This shell holds one wrist joint of a welding robot and hangs it on the joint before. Heights are along the joint's axis, from where the side connection's axis crosses it.

- Output end: open at -45 mm.
- Reducer: Ø74 flange, seat at -33; Ø54 body, 26 deep; eight M3 x 12 on Ø64 through the 7 mm flange.
- Motor stator: Ø50, from 3 to 11 mm, bonded.
- Bearing plate: seat at 17.5, spigot Ø48.75, three M3 on Ø57, unevenly spaced: at 0°, 105° and 240°, anticlockwise from the side connection as seen from the cap.
- Cap: Ø88, on a face slanted 17° through 43 mm; its ribs need an 80.5 mm register.
- Side: the previous joint's Ø75.95 spigot enters 9 mm, from a mouth 75 mm off the axis, with eight radial M3 screws under a rubber band 8.5 mm wide, Ø84 outside. A Ø3 pin clocks it: it stands 2.5 mm out of the spigot, 4.25 mm inside the mouth, on the side toward the cap.

Peak torque is 28 N m. 200 a year; no die-casting tool.

A barrel with a side branch and a sleeve inside is a casting's shape. For 200 a year without a die, I sand-cast it in A356 and mill only the seats.

The barrel is 88 mm outside with 4 mm walls. Inside, an 11 mm web carries the reducer; its M3 threads are 7 mm deep and stay blind. A sleeve 66 mm across rises from the web and holds stator and bearing plate, bored from the output end in line with the reducer, so all share one axis. Cables pass between sleeve and wall into the branch.

The branch is 84 mm outside and 72 mm inside, and meets the barrel with a 12 mm blend. Its socket is bored to 76 mm. Under the band the wall is 3 mm, where 28 N m gives 2 to 3 MPa, so casting and handling set the walls, not load.

The model, in build123d:

```python
"""Long wrist housing."""

import math
from build123d import *

WRIST_OFFSET = 130
FOREARM_OFFSET = 7  # the forearm's tube beside the base axis
LEAD = 0.5  # lead-in chamfer
EDGE = 0.3  # the same on thin walls
SLIP = 0.05
BEARING_FIT = 0.01
GLUE_GAP = 0.03
RUN_OUT = {3: 2, 4: 2.5, 6: 3.5, 8: 4}  # a blind tapped hole goes on past its screw
CLEAR = {2.5: 2.9, 3: 3.4, 4: 4.5, 5: 5.5, 6: 6.6, 8: 9, 10: 11}
SUNK_HEAD = {3: (6.72, 2), 4: (8.96, 2.5)}  # ISO 10642: head, key


class NarrowSeam:
    outer, seat, band = 84, 82, 8.5
    bore, depth, throat = 76, 9, 72
    screws, thread, screw_l = 8, 3, 8


SUNK = 0.2  # screw heads under the band's seat
SEAM_GAP = 3
NOTCH_W, NOTCH_PAST = 3.1, 2  # the pin's notch in a socket
WALL, CAST_R = 4, 3  # cast wall and its inside corners
CAP_SLANT = 17
CAP_PILOT = 5
CAP_LEAD = 1
SPIGOT = 1.5
AIR = 0.5
BOARD_T = 1.6
POCKET_PLAY = 0.1  # between the tube's bearing and the wave generator's face
MAGNET_OVER = 2
COIL_AIR = 1
PLATE_SCREW_L = 12
PLATE_ANGLES = (0, 105, 240)
RING_LIP = 0.5


def stacked(j):
    """Works out the levels of a module's stack from the lengths of its parts."""
    j.mouth = j.end - SEAM_GAP
    j.flange_end = j.mouth - j.seam.depth
    j.hub_end = j.flange_end - j.thread
    j.out_face = j.seat - j.out_h
    j.input_end = j.out_face - 1 + j.gear_l
    j.tube_bearing_z = j.input_end + POCKET_PLAY
    j.pocket, j.pocket_floor = j.tube_bearing[1] - j.pocket_fit, j.tube_bearing_z + j.tube_bearing[2]
    j.rotor_z = j.input_end + SPIGOT
    j.stack_z = j.rotor_z + MAGNET_OVER
    j.coil_top = j.stack_z + j.stack + j.coil
    j.bearing_z = j.coil_top + COIL_AIR
    j.sleeve_bore = j.stator - 2 * j.rim + 2 * COIL_AIR
    j.tube_d = j.tube_bearing[0] - GLUE_GAP
    j.sleeve_top = j.bearing_z + SPIGOT
    j.plate_top = j.sleeve_top + j.plate_h
    j.brake_hub_z = j.plate_top + SPIGOT + AIR
    j.brake_top = j.plate_top + j.brake_h
    j.motor_ring_z = j.brake_top + AIR
    j.reader_z = j.motor_ring_z + j.ring_h + AIR
    j.output_ring_z = j.reader_z + j.reader_h + AIR
    j.tube_z, j.tube_top = j.hub_end + 1, j.output_ring_z + j.ring_h - RING_LIP
    j.board_z = j.plate_top + j.posts[0]
    j.post_top = j.board_z + BOARD_T + j.posts[1]
    j.register, j.register_z = j.barrel - 2 * WALL + AIR, math.floor(j.split - j.barrel / 2 * math.tan(math.radians(CAP_SLANT))) - CAP_PILOT - CAP_LEAD
    j.gear_thread_l, j.plate_thread_l = j.screw_l - j.gear_flange_h + RUN_OUT[j.thread], PLATE_SCREW_L - j.plate_h + RUN_OUT[3]
    return j


@stacked
class Small:
    """The three wrist joints."""
    name, seam, rated, peak = "Small", NarrowSeam, 7.8, 28
    barrel, end, split, top, crown = 88, -45, 43, 70, 79
    seat, web, sleeve, cap_rib = -33, 11, 66, 3
    gear_flange, gear_flange_h, gear_circle, gear_body, gear_depth, gear_l = 74, 7, 64, 54, 26, 52.5  # strain wave unit 14
    out_d, out_h, out_circle, screws, thread, screw_l, out_screw_l = 45, 19, 34, 8, 3, 12, 8
    gear_bore, gear_shaft, in_d, in_circle, in_thread, in_screw_l, hub_h = 14, 18, 27, 21, 2.5, 16, 12
    stator, stack, coil, stator_bore, rotor_bore, rim, lead_r, lead_hole = 50, 8, 4, 35, 26, 1.6, 22.5, 7
    bearing, shoulder, shaft_bore, tube_bearing, pocket_fit, tube_bore = (15, 24, 5), 16.2, 11, (10, 15, 4), BEARING_FIT, 8  # 6802 and 6700
    plate_h, plate_circle, post_circle, posts = 6.5, 57, 56, (22, 18)
    brake, brake_h, brake_circle, brake_pilot, brake_bore, brake_flats, brake_screw_l = 39, 10, 33, 19, 14, 13.2, 20
    ring, ring_h, ring_bore, carrier, reader, reader_h, reader_screw_l = 24, 3.5, 13, 43, 40, 1.5, 5
    board, grommet, bundle = 72, 9, 3
    phase_wire, phase_amps, leads, bus_twist = "AWG24", 1.8, (62, 52, 45), 116


LONG_BRANCH, LONG_BLEND = WRIST_OFFSET - FOREARM_OFFSET + Small.mouth, 12


def rod(d, z0, z1, mode=Mode.ADD):
    with Locations((0, 0, (z0 + z1) / 2)):
        Cylinder(d / 2, abs(z1 - z0), mode=mode)


def bore(d, z0, z1):
    rod(d, z0, z1, Mode.SUBTRACT)


def brick(xs, ys, zs, mode=Mode.ADD):
    with Locations(Pos(*(sum(span) / 2 for span in (xs, ys, zs)))):
        Box(*(abs(b - a) for a, b in (xs, ys, zs)), mode=mode)


def outline_on(plane, corners):
    """A polygon; a third number at a corner chamfers it, or rounds it if it is negative."""
    with BuildSketch(plane, mode=Mode.PRIVATE) as outline:
        with BuildLine():
            Polyline(*[c[:2] for c in corners], close=True)
        make_face()
        for x, y, size in (c for c in corners if len(c) == 3):
            corner = outline.vertices().sort_by_distance((x, y, 0))[0]
            chamfer(corner, size) if size > 0 else fillet(corner, -size)
    return outline.sketch


def turned(*corners, mode=Mode.ADD):
    """Revolves an outline of (diameter, z) corners about Z."""
    revolve(outline_on(Plane.XZ, [(d / 2, *rest) for d, *rest in corners]), Axis.Z, mode=mode)


def round_about(circle, angles, z=0):
    """Places on a bolt circle, at the given angles or so many evenly spaced."""
    if isinstance(angles, int):
        angles = [(k + 0.5) * 360 / angles for k in range(angles)]
    return [Rot(0, 0, a) * Pos(circle / 2, 0, z) for a in angles]


ALONG_X = Rot(0, 90, 0)


def branch_mouth(length):
    """A seam's frame: z out of the socket, x toward its pin."""
    return Plane((length, 0, 0), x_dir=(0, 0, 1), z_dir=(1, 0, 0)).location


def seam_screws(seam, mouth):
    return [mouth * p * ALONG_X for p in round_about(seam.seat - 2 * SUNK, seam.screws, -seam.band / 2)]


def socket(seam, mouth):
    """The female half of a seam: bore, seat for the band, the pin's notch and countersunk holes."""
    with BuildSketch(Plane(mouth), mode=Mode.PRIVATE) as seat:
        Circle(seam.outer / 2 + WALL)
        Circle(seam.seat / 2, mode=Mode.SUBTRACT)
    extrude(seat.sketch, -seam.band, mode=Mode.SUBTRACT)
    with Locations(mouth):
        bore(seam.bore, 0, -seam.depth)
        Cone(seam.bore / 2, seam.bore / 2 + EDGE, EDGE, align=(Align.CENTER, Align.CENTER, Align.MAX), mode=Mode.SUBTRACT)
        brick((seam.bore / 2 - 1, seam.outer / 2), (-NOTCH_W / 2, NOTCH_W / 2), (0, -seam.band / 2 - NOTCH_PAST), Mode.SUBTRACT)
    with Locations(*seam_screws(seam, mouth)):
        head = SUNK_HEAD[seam.thread][0] / 2
        Cone(1, 2 * head - 1, 2 * head - 2, mode=Mode.SUBTRACT)
        bore(CLEAR[seam.thread], 0, (seam.bore - seam.seat) / 2 - 1)


def split_plane(j, lift=0):
    """The slanted face between a housing and its cap, highest over the branch."""
    return Plane(Pos(0, 0, j.split) * Rot(0, -CAP_SLANT, 0) * Pos(0, 0, lift))


def housing_skin(j, seam, branch, blend, stock=0):
    """Barrel and side branch as one solid; stock lengthens its three ends for machining."""
    with BuildPart() as skin:
        Cylinder(j.barrel / 2, 2 * j.barrel, rotation=(0, 0, 180))
        with Locations(ALONG_X):
            rod(seam.outer, 0, 2 * branch)
        fillet([e for e in skin.edges() if e.geom_type not in (GeomType.CIRCLE, GeomType.LINE)], blend)
        split(bisect_by=Plane.XY.offset(j.end - stock))
        split(bisect_by=split_plane(j, stock), keep=Keep.BOTTOM)
        split(bisect_by=Plane.YZ.offset(branch + stock), keep=Keep.BOTTOM)
    return skin.part


def housing_room(j, seam, branch, stock=0):
    """The cored room round the motor's sleeve, under the cap and in the branch"""
    floor, inside = j.seat + j.web, j.barrel - 2 * WALL
    with BuildPart() as room:
        with Locations(ALONG_X):
            rod(seam.throat, 0, branch + stock)
        turned((0, floor), (inside, floor, -CAST_R), (inside, j.register_z), (inside - 2 * stock, j.register_z + CAST_R), (inside - 2 * stock, j.top), (0, j.top))
        turned((0, j.end), (j.barrel, j.end), (j.barrel, floor), (j.sleeve, floor, -CAST_R), (j.sleeve, j.sleeve_top + stock), (0, j.sleeve_top + stock), mode=Mode.SUBTRACT)
    return room.part


def housing_bores(j):
    """Diameter and floor of each step, from the output end: the reducer's flange and body, the stator, the bearing plate's spigot."""
    return [(j.gear_flange + 0.4, j.seat), (j.gear_body + SLIP, j.seat + j.gear_depth + 1), (j.stator + SLIP, j.stack_z + j.stack), (j.sleeve_bore, j.sleeve_top)]


def housing(j, seam, branch, blend):
    (recess, seat), (gear, gear_floor), (stator, stator_floor), (sleeve, top) = housing_bores(j)
    with BuildPart() as part:
        add(housing_skin(j, seam, branch, blend))
        add(housing_room(j, seam, branch), mode=Mode.SUBTRACT)
        turned((0, j.end), (recess, j.end), (recess, seat), (gear, seat, LEAD), (gear, gear_floor), (stator, gear_floor, LEAD),
               (stator, stator_floor), (sleeve, stator_floor), (sleeve, top), (0, top), mode=Mode.SUBTRACT)
        bore(j.register, j.register_z, j.top)  # for the cap's ribs
        with Locations(*round_about(j.gear_circle, j.screws, seat)):
            bore(j.thread, 0, j.gear_thread_l)
        with Locations(*round_about(j.plate_circle, PLATE_ANGLES, top)):
            bore(3, 0, -j.plate_thread_l)
        socket(seam, branch_mouth(branch))
    return part.part


LONG_WRIST_HOUSING = (Small, NarrowSeam, LONG_BRANCH, LONG_BLEND)

result = housing(*LONG_WRIST_HOUSING)
```
